This is the foot and suction chamber of an upright four-stage water pump. Heights run from the foot, angles anticlockwise from above.

- Pedestal: four M6 bolts at radius 67 mm, at 0, 150, 180 and 330°.
- Four M8 tie rods screw in at radius 67 mm, at 30, 120, 210 and 300°, each pulling 1.5 kN.
- First stage: rests at 52 mm, with a spigot 105.9 mm across and 4 mm long, and a 106 × 2 O-ring.
- Suction elbow, R3/4: seats at radius 70 mm, 60°, height 29 mm.
- Drain nipple, R1/4 with a 15 mm hexagon: seats at radius 70 mm, 270°, height 16 mm.
- Carbon bush, 14 mm outside: on the axis from 14 to 28 mm. It catches the shaft's end; a nut turns above 32 mm.
- 45 L/min of tap water, deionised water or 15% glycol, under 0.1 bar.
- 2,000 a year.

One piece has to be foot, chamber and pipe connection, in a metal that all three liquids leave alone. Investment casting in 304 forms the chamber and both port bosses together. Turning and a drilling jig then finish the joint, the bush seat and the threads.

The chamber is 103 mm wide. Its floor is closed under the bush, so the shaft ends inside and needs no lower seal. The underside is hollowed 7 mm, which keeps the chamber's floor 5 mm thick and lets the foot stand on its outer ring.

The foot flange is 150 mm across and 10 mm thick, giving the M8 rods more than a diameter of thread. It is cut flat at the drain, because its rim would otherwise foul the nipple's hexagon.

The drain's 7 mm passage starts 0.5 mm above the floor, so little water stays behind.

At the top, a recess 1.55 mm deep squeezes the 2 mm O-ring by 22%, while metal meets metal outside it and fixes the height.

The model, in build123d:

```python
"""Pump casing."""

from math import cos, radians, sin, tan
from build123d import *

SKIN = 1
CLEARANCE = {3: 3.4, 4: 4.5, 5: 5.5, 6: 6.6, 8: 9}
RC1, RC3_4, RC1_4, G1_8 = 33.249, 26.441, 13.157, 9.728  # ISO 7-1 and ISO 228 pipe threads
TAP_CORE = {RC1: 30.3, RC3_4: 24.25, RC1_4: 11.5, G1_8: 8.8}  # the sealing threads have ISO 7-1's full depth
DRAIN_Z = 172
PUMP_Z = 156
PUMP_FLANGE = 150
FLANGE_T = 10
STAGE_D = 120
REGISTER_D = 106
CHAMBER_D = 103
RING_RECESS = (111.4, 1.55)
SPIGOT = 4
CASING_H = 52
BUSH = (14, 8, 14)
BUSH_Z = 14
BUSH_PRESS = 0.06
TIE_R = 67
TIE_ANGLES = (30, 120, 210, 300)
PUMP_FOOT_ANGLES = (0, 150, 180, 330)
INLET_ANGLE = 60
INLET_RISE = 29
INLET_BOSS = 38
BOSS_R = 70
DRAIN_THREAD = 11.5
CUT = Mode.SUBTRACT
X, Y, Z = Vector(1, 0, 0), Vector(0, 1, 0), Vector(0, 0, 1)


def at(point, out=Z, along=None):
    """A place whose z axis points along out."""
    return Plane(point, along or (Y if abs(Vector(out).X) > 0.9 else X), out).location


def polar(radius, angle, z=0):
    return Vector(radius * cos(radians(angle)), radius * sin(radians(angle)), z)


def block(x, y, z, mode=Mode.ADD):
    """A box between two values on each axis."""
    with Locations((min(x), min(y), min(z))):
        Box(*(abs(b - a) for a, b in (x, y, z)), align=Align.MIN, mode=mode)


def outline(points):
    """A face through points (u, v); a third value rounds that corner."""
    with BuildSketch() as sketch:
        with BuildLine():
            Polyline(*[p[:2] for p in points], close=True)
        make_face()
        for u, v, radius in (p for p in points if len(p) == 3):
            fillet(sketch.vertices().sort_by_distance((u, v, 0))[0], radius)
    return sketch.sketch


def rounds(places, d, span, mode=Mode.ADD):
    """A cylinder at each place, between two values along its axis."""
    with Locations(*places), Locations((0, 0, sum(span) / 2)):
        Cylinder(d / 2, abs(span[1] - span[0]), mode=mode)


def pads(places, size, radius, span, mode=Mode.ADD, taper=0):
    """A rounded rectangle at each place, from the first value along its axis to the second, narrowing by taper."""
    with BuildSketch(Plane.XY.offset(span[0])) as sketch:
        RectangleRounded(*size, radius) if radius else Rectangle(*size)
    pad = extrude(sketch.sketch, span[1] - span[0], taper=taper, mode=Mode.PRIVATE)
    with Locations(*places):
        add(pad, mode=mode)


def turned(profile, places=(Location(),), mode=Mode.ADD):
    """A profile (radius, height) revolved about the axis of each place."""
    body = revolve(Plane.XZ * outline(profile), Axis.Z, mode=Mode.PRIVATE)
    with Locations(*places):
        add(body, mode=mode)


def blended(host, additions, radius):
    """The host with bosses or ribs that grow out of it with a fillet."""
    joined_up = host + additions
    add(joined_up.solid().fillet(radius, new_edges(host, additions, combined=joined_up)))


def drill(screws, size=4, depth=4):
    """Clearance holes under screw heads."""
    rounds(screws, CLEARANCE[size], (-depth, 0), CUT)


def pipe_thread(place, size, deep, bore, through):
    """A tapped pipe port: countersink, thread, the tap drill's run-on and point, and the passage behind it."""
    r, core, end = size / 2, TAP_CORE[size] / 2, deep + 2.5
    point = end + (core - bore / 2) * tan(radians(20))
    turned([(0, 0), (r + 0.3, 0), (r, -0.3), (r, -deep), (core, -deep), (core, -end), (bore / 2, -point), (bore / 2, -through), (0, -through)], [place], CUT)


ORIGIN = [Location()]


def on_rear(x, z, y=SKIN):
    return at((x, y, z), -Y)


TIES = [Pos(polar(TIE_R, angle)) for angle in TIE_ANGLES]
PUMP_FEET = [Pos(polar(TIE_R, angle, FLANGE_T)) for angle in PUMP_FOOT_ANGLES]
INLET_AT = at(polar(BOSS_R, INLET_ANGLE, INLET_RISE), polar(1, INLET_ANGLE), Z)
PUMP_DRAIN = on_rear(0, DRAIN_Z - PUMP_Z, -BOSS_R)


def seal_face(top):
    """The top of a casing ring from outside in: joint face, recess for a 106 x 2 O-ring, lead-in to the register."""
    (d, deep), r = RING_RECESS, REGISTER_D / 2
    return [(STAGE_D / 2, top), (d / 2, top), (d / 2, top - deep), (r + 0.3, top - deep), (r, top - deep - 0.3)]


def pump_casing_body():
    """Suction chamber with foot flange, two port bosses and the seat of the foot bush."""
    seat, top, step = (BUSH[0] - BUSH_PRESS) / 2, BUSH_Z + BUSH[2], CASING_H - SPIGOT - 2
    with BuildPart() as chamber:
        turned([(0, 7), (47, 7, 3), (50, 0), (PUMP_FLANGE / 2, 0), (PUMP_FLANGE / 2, FLANGE_T), (STAGE_D / 2, FLANGE_T, 1), *seal_face(CASING_H), (REGISTER_D / 2, step),
                (CHAMBER_D / 2, step), (CHAMBER_D / 2, 12, 2), (11, 12, 2), (11, top), (seat + 0.3, top), (seat, top - 1), (seat, BUSH_Z), (0, BUSH_Z)])
    with BuildPart() as bosses:
        rounds([INLET_AT], INLET_BOSS, (-20, 0))
        pads([INLET_AT * Pos(-10.5, 0)], (21, INLET_BOSS), 0, (-20, 0))
        pads([PUMP_DRAIN * Pos(0, -2)], (22, 26), 8, (-18, 0))
        rounds(ORIGIN, STAGE_D - 6, (0, CASING_H), CUT)
    with BuildPart() as part:
        blended(chamber.part, bosses.part, 0.8)
        block((-12, 12), (-PUMP_FLANGE, -BOSS_R), (0, CASING_H), CUT)
    return part.part


with BuildPart() as part:
    add(pump_casing_body())
    rounds([INLET_AT], RC3_4, (-25, 0), CUT)
    pipe_thread(PUMP_DRAIN, RC1_4, DRAIN_THREAD, 7, 22)
    rounds(TIES, 8, (0, FLANGE_T), CUT)
    drill(PUMP_FEET, 6, FLANGE_T)

result = part.part
```
